- Spreads light from LEDs evenly behind a handset's display, and locates the display glass.
- Datum: display centre on the circuit board's face; y up, z toward the viewer.
- LEDs shine in at the lower edge.
- Board: 1 mm thick, with 2.0 mm holes at (−17.5, 18.4) and (17.5, −18.4). A 0.1 mm white film lies between it and this part.
- Glass: 40 x 38 x 1.5 mm, on a 0.1 mm matt film on top of this part. Its flexible tail, 12 mm wide, leaves at the lower edge. A foam seal presses on the front of the glass.
- Area seen by the user: 36.4 x 33 mm.
- Room: 43 mm across, y = −20.3 to 21, up to z = 3.6.
- Used at 5 to 40 °C; 500,000 a year.

Clear polycarbonate, moulded in a polished tool, gives the light path and the frame for the glass in one piece. Light enters a plate 1.25 mm thick from below. Thirty-two grooves in its back, each 0.1 mm deep with 45° flanks, turn the light forward. Near the LEDs there is plenty of light, so the grooves start 1.6 mm apart and close up to 0.6 mm at the far end, where little is left. They cover 37 x 34 mm, slightly more than the user sees.

A rim about 1 mm wide surrounds the glass with 0.1 mm a side. It ends 0.45 mm below the front of the glass, so the foam presses on the glass first. A 13 mm gap in the rim lets the tail out. Two 1.8 mm pegs on a diagonal fix position and angle in the board, and end flush with its back.

The model, in FreeCAD:

```python
"""Light guide. Prism grooves in its underside turn the LEDs' light toward the glass.

The display centre lies at x = 0, y = 110.8; z = 0 is the guide's underside, 0.1 mm in front of the board's face.
"""

from math import radians, tan

import FreeCAD as App
import Part
from FreeCAD import Vector

RIB_DRAFT = 0.6
WINDOW_Y, WINDOW, LEDGE = 110.8, (37.8, 34.4), 0.7
BOARD_T = 1
LCD = (40, 38)
LCD_T = 1.5
GUIDE_T = 1.25
TAIL_W = 12
FILM, PRISM, PRISMS, PRISM_PITCH = 0.1, 0.1, 32, (1.6, 0.6)  # the light guide's grooves close up away from the LEDs
LCD_Z = GUIDE_T + 2 * FILM
GUIDE_PEGS = [(side * 17.5, WINDOW_Y - side * 18.4) for side in (-1, 1)]
PEG_D = 1.8
RIM = 1.15


def block(width, depth, height, y, z):
    """Box centred on x = 0 and on y, standing on z."""
    return Part.makeBox(width, depth, height, Vector(-width / 2, y - depth / 2, z))


def boss(spots, d, root, tip, draft=RIB_DRAFT):
    """Round posts, d across at the tip and wider at the root."""
    height = abs(tip - root)
    return [
        Part.makeCone(
            d / 2 + height * tan(radians(draft)), d / 2, height, Vector(x, y, root), Vector(0, 0, tip - root)
        )
        for x, y in spots
    ]


first, last = PRISM_PITCH
rows = [WINDOW_Y - WINDOW[1] / 2 + 0.3 + k * first - k * (k - 1) / 2 * (first - last) / (PRISMS - 2) for k in range(PRISMS)]

guide = block(LCD[0] + 2 * RIM, LCD[1] + 2 * RIM, LCD_Z + 0.95, WINDOW_Y, 0)
corners = [e for e in guide.Edges if abs(e.Vertexes[0].Z - e.Vertexes[1].Z) > 0.01]
guide = guide.makeFillet(0.1 + RIM, corners)
guide = guide.cut(block(LCD[0] + 0.2, LCD[1] + 0.2, LCD_T, WINDOW_Y, GUIDE_T))
# way out for the tail
guide = guide.cut(block(TAIL_W + 1, 4, LCD_T, WINDOW_Y - LCD[1] / 2, GUIDE_T))

grooves = []
half = WINDOW[0] / 2 - LEDGE / 2
for y in rows:
    outline = Part.makePolygon([
        Vector(-half, y - PRISM, 0),
        Vector(-half, y + PRISM, 0),
        Vector(-half, y, PRISM),
        Vector(-half, y - PRISM, 0),
    ])
    grooves.append(Part.Face(outline).extrude(Vector(2 * half, 0, 0)))
guide = guide.cut(grooves)

guide = guide.fuse(boss(GUIDE_PEGS, PEG_D, 0, -FILM - BOARD_T)).removeSplitter()

result = guide
Part.show(result)
```
